The turret of our welding robot is open on top, so that a fitter can reach the motors and leads inside. Please design the lid.

Datum is the turning axis, x forward, y across. The opening runs from x = −84 to 100 and to y = ±55, in a milled flat face. Six M4 threads stand round it at x = −80, 13 and 106, y = ±61. Four M10 threads for eye bolts open in the same face, at x = −10 and 88, y = ±62, and must be covered in service. The face is cleared of other metal from x = −98 to 118 and to y = ±76.

Weld spatter and grinding dust fall on the lid; nothing else loads it. It comes off whenever the robot is lifted. 300 a year.

A lid on a flat face needs no shape of its own, so this is a plain sheet: 2 mm DC01, laser cut and painted. Steel stands up to hot spatter, and 2 mm stays flat between screws that are 93 mm apart along the sides.

The eye bolt holes set the width. They reach y = 67, so the edges lie at ±68 and cover them. Lengthwise the panel runs from x = −90 to 114, which leaves 10 and 8 mm beyond the end screws and stays inside the cleared area. That makes it 204 by 136 mm, with 6 mm corners that don't catch a sleeve.

Six 4.5 mm holes match the M4 threads. The hole pattern is the same on both sides of the middle, so the blank fits either face up until it is painted.

CAD program (FreeCAD, mm):

```python
"""Top panel."""

import FreeCAD as App
import Part
from FreeCAD import Vector

CLEAR = {3: 3.4, 4: 4.5, 5: 5.5, 6: 6.6, 8: 9, 10: 11, 12: 14}


def grid(xs, ys):
    return [(x, y) for x in xs for y in ys]


def oblong(x0, x1, y0, y1, r, thick):
    """A plate on z = 0 with rounded corners."""
    box = Part.makeBox(x1 - x0, y1 - y0, thick, Vector(x0, y0, 0))
    uprights = [e for e in box.Edges if abs(e.CenterOfMass.z - thick / 2) < 1e-6]
    return box.makeFillet(r, uprights)


TOP_PANEL, TOP_SHEET = (-90, 114, -68, 68, 6), 2
TOP_TAPS = grid((-80, 13, 106), (-61, 61))

plate = oblong(*TOP_PANEL, TOP_SHEET)
holes = [Part.makeCylinder(CLEAR[4] / 2, TOP_SHEET + 2, Vector(x, y, -1)) for x, y in TOP_TAPS]

result = plate.cut(holes)
Part.show(result)
```
